Job: carry the wrist of a 130 kg robot arm, 937 mm ahead of the disc on its roll joint, and let the wrist's cables run through. Its weight hangs on the elbow and shoulder drives, so keep it light.

Measure x from the root face, along the axis.
- Root, x = 0: steel disc Ø252, twelve M10 threads on Ø224 from 15°, Ø10 dowels on the same circle at 0° and 180° (level), the second a diamond pin.
- Tip, x = 937: housing flange Ø224, twelve M10 threads on Ø196 from 15°, Ø10 dowels likewise. A Ø166 rubber flange stands 0.8 mm proud there, and the tip must press its rim flat.
- Two Ø9 and two Ø7 cables twist ±200° inside; leave Ø130 clear.
- Customers' hoses need an M8 seat underneath, at x = 767, 110 mm from the axis.

The root sees 3.2 kN m of bending at rest, 7.8 in a brake stop, and 2.1 kN m of torsion. Both disc and housing are in place before the screws go in. We make 300 a year, for halls with oil mist.

Low mass far from the elbow points to aluminium, and flared ends with a tapering barrel point to a casting. A356 is sand cast round a long core.

The barrel tapers from Ø192 to Ø162, with walls of 12 to 11 mm. Its section modulus near the root is about 287,000 mm³, so a brake stop gives about 7,800,000 / 287,000 = 27 MPa, where the alloy yields at about 85 even as cast.

Each end flares to a flat flange, Ø252 and Ø224, 20 mm thick under the screws. With both neighbours in place, screws can only enter from outside, so twelve pockets 24 mm wide are cast into each flare by a split ring core. Their washer seats are milled. At 21 kN a washer presses with 21,000 / 219 = 96 MPa; a bare screw head would press harder on the soft casting. But 96 is still 11 MPa over the yield of the alloy as cast, in which the seats could settle and the screws slacken. So each casting is heat-treated to T6, which lifts the yield to about 165. The quench can warp it, so it is machined afterwards.

The bore narrows to Ø140 at the tip, which clears the cables and leaves a 13 mm ring to press the rubber. Two reamed holes locate each end. A boss underneath takes the M8 thread.

The model, in CadQuery:

```python
"""Forearm tube, cast in A356 and heat-treated to T6 before it is machined. Its axis is x, and z is up. The root face lies at x = 353 here and the tip at 1290, so take off 353 for the brief's x."""

import math
import cadquery as cq

UP, DOWN, LEFT, RIGHT = (cq.Vector(*way) for way in ((0, 0, 1), (0, 0, -1), (0, 1, 0), (0, -1, 0)))
DRAFT = 2  # degrees
BLEND = 8
DOWEL = (10, 20)
M8_PITCH, M8_DRILL = 1.25, 6.8
M10_CLEAR = 11

ROLL_FACE = 323  # x of the roll joint's output face, which carries the steel disc
ADAPTER_T = 30
TUBE_FROM, TUBE_TO = ROLL_FACE + ADAPTER_T, 1290
TUBE = [(126, TUBE_FROM), (126, 380), (104, 414), (96, 474), (88, 800), (81, 1150), (84, 1215), (112, 1266), (112, TUBE_TO)]  # radius, x
TUBE_BORE = [(84, TUBE_FROM), (84, 474), (77, 800), (70, 1150), (70, TUBE_TO)]
ROOT_CIRCLE, TIP_CIRCLE, TUBE_SCREWS = 224, 196, 12
TUBE_FLANGE = 20  # a screw bears 12 kN at most, and is tightened to 21, at which its washer presses on the casting with 96 MPa: T6 bears that, the alloy as cast doesn't
TUBE_POCKET, TUBE_FLARES = 24, (100, 72)  # the cast pockets for the screws: wide; long, at the root and at the tip
NOTCH = (9.525, 31)  # wide and long: its flank is a washer's seat, which is milled from outside
TUBE_BOSS = (1120, 36, 110)  # for a dress pack, underneath: x, across, height from the axis

ROOT_AT = cq.Plane((TUBE_FROM, 0, 0), (0, 1, 0), (-1, 0, 0))
TIP_AT = cq.Plane((TUBE_TO, 0, 0), (0, 1, 0), (1, 0, 0))
TUBE_BOSS_AT = cq.Plane((TUBE_BOSS[0], 0, -TUBE_BOSS[2]), (1, 0, 0), (0, 0, -1))


def outline(path, points):
    """A closed wire with those corners, each (u, v) or (u, v, radius); the first is sharp."""
    points = [(*p, 0)[:3] for p in points]
    path = path.moveTo(*points[0][:2])
    for before, (u, v, r), after in zip(points, points[1:], [*points[2:], points[0]]):
        if not r:
            path = path.lineTo(u, v)
            continue
        corner = cq.Vector(u, v)
        a = (cq.Vector(*before[:2]) - corner).normalized()
        b = (cq.Vector(*after[:2]) - corner).normalized()
        half = math.acos(a.dot(b)) / 2
        start, end = corner + a * (r / math.tan(half)), corner + b * (r / math.tan(half))
        middle = corner + (a + b).normalized() * (r / math.sin(half) - r)
        path = path.lineTo(start.x, start.y).threePointArc(middle, end)
    return path.close()


def rounded_rect(long, wide, corner):
    return cq.Sketch().rect(long, wide).vertices().fillet(corner)


def drilled(d, depth, drill, end, point=140):
    """A hole down from the origin: d wide to its depth, and the drill's width to the end, with the drill's point below."""
    r, core = d / 2, drill / 2
    tip = end + core / math.tan(math.radians(point / 2))
    return (
        cq.Workplane("XZ")
        .polyline([(0, 0), (r, 0), (r, -depth), (core, -depth), (core, -end), (0, -tip)])
        .close()
        .revolve(360, (0, 0, 0), (0, 1, 0))
        .val()
    )


# Outside, with the dress pack's boss
blends = (0, 6, 60, 200, 2000, 300, 60, 6, 0)
profile = [(TUBE_FROM, 0), *((x, r, blend) for (r, x), blend in zip(TUBE, blends)), (TUBE_TO, 0)]
tube = outline(cq.Workplane("XY"), profile).revolve(360, (0, 0, 0), (1, 0, 0))
boss = outline(
    cq.Workplane("XZ", origin=(TUBE_BOSS[0], 0, -TUBE_BOSS[2])),
    [(0, 40), (TUBE_BOSS[1] / 2 + 6, 40), (TUBE_BOSS[1] / 2 - 3, 0, 3), (0, 0)],
).revolve(360, (0, 0, 0), (0, 1, 0))
foot = cq.selectors.BoxSelector(
    (TUBE_BOSS[0] - 30, -30, -95), (TUBE_BOSS[0] + 30, 30, -65), boundingbox=True
)
tube = tube.union(boss).edges(foot).fillet(BLEND)

# Room inside
room = (
    cq.Workplane("XY")
    .polyline([
        (TUBE_FROM - 10, 0), (TUBE_FROM - 10, TUBE_BORE[0][0]),
        *((x, r) for r, x in TUBE_BORE[1:-1]),
        (TUBE_TO + 10, TUBE_BORE[-1][0]), (TUBE_TO + 10, 0),
    ])
    .close()
    .revolve(360, (0, 0, 0), (1, 0, 0))
)
tube = tube.cut(room)

floor = TUBE_FLANGE + NOTCH[0] / 2
dowel = drilled(DOWEL[0], DOWEL[1] / 2 + 1, DOWEL[0] - 0.2, DOWEL[1] / 2 + 1.5)
for at, radius, d, long in (
    (ROOT_AT, TUBE[0][0], ROOT_CIRCLE, TUBE_FLARES[0]),
    (TIP_AT, TUBE[-1][0], TIP_CIRCLE, TUBE_FLARES[1]),
):
    # Pockets cast into the flare, open outward, with draft from the flange; stock is left for the washers' seats.
    more = long * math.tan(math.radians(DRAFT / 2))
    ends = [
        rounded_rect(2 * TUBE_POCKET + 2 * k, TUBE_POCKET + 2 * k, TUBE_POCKET / 2 + k - 0.5)
        .moved(cq.Location(cq.Vector((d + TUBE_POCKET) / 2, 0, -z)))
        for k, z in ((0, floor), (more, floor + long))
    ]
    pocket = cq.Workplane(at).placeSketch(*ends).loft(ruled=True)

    for k in range(TUBE_SCREWS):
        angle = 360 * (k + 0.5) / TUBE_SCREWS
        tube = tube.cut(pocket.rotate((0, 0, 0), (1, 0, 0), angle))

        # The washer's seat, one end mill wide
        u, v = d / 2 * math.cos(math.radians(angle)), d / 2 * math.sin(math.radians(angle))
        hole = at.toWorldCoords((u, v, -floor))
        way = max((UP, DOWN, LEFT, RIGHT), key=lambda way: round(hole.dot(way)))
        seat = hole - way * (TUBE_POCKET / 2 + 0.5)
        notch = (
            cq.Workplane(cq.Plane(seat, (1, 0, 0), way))
            .placeSketch(rounded_rect(*NOTCH, NOTCH[0] / 2 - 0.01))
            .extrude(radius - seat.dot(way) + 1)
        )
        tube = tube.cut(notch)

    # Two dowel holes that place the end, and the screws' holes
    tube = (
        tube.copyWorkplane(cq.Workplane(at))
        .pushPoints([(d / 2, 0), (-d / 2, 0)])
        .cutEach(lambda loc: dowel.moved(loc), True)
    )
    tube = (
        tube.copyWorkplane(cq.Workplane(at))
        .polarArray(d / 2, 180 / TUBE_SCREWS, 360, TUBE_SCREWS)
        .hole(M10_CLEAR, TUBE_FLANGE + 1)
    )

# Dress pack seat
tap = drilled(8, 16, M8_DRILL, 16 + 2 * M8_PITCH)
tube = (
    tube.copyWorkplane(cq.Workplane(TUBE_BOSS_AT))
    .pushPoints([(0, 0)])
    .cutEach(lambda loc: tap.moved(loc), True)
)

result = tube
```
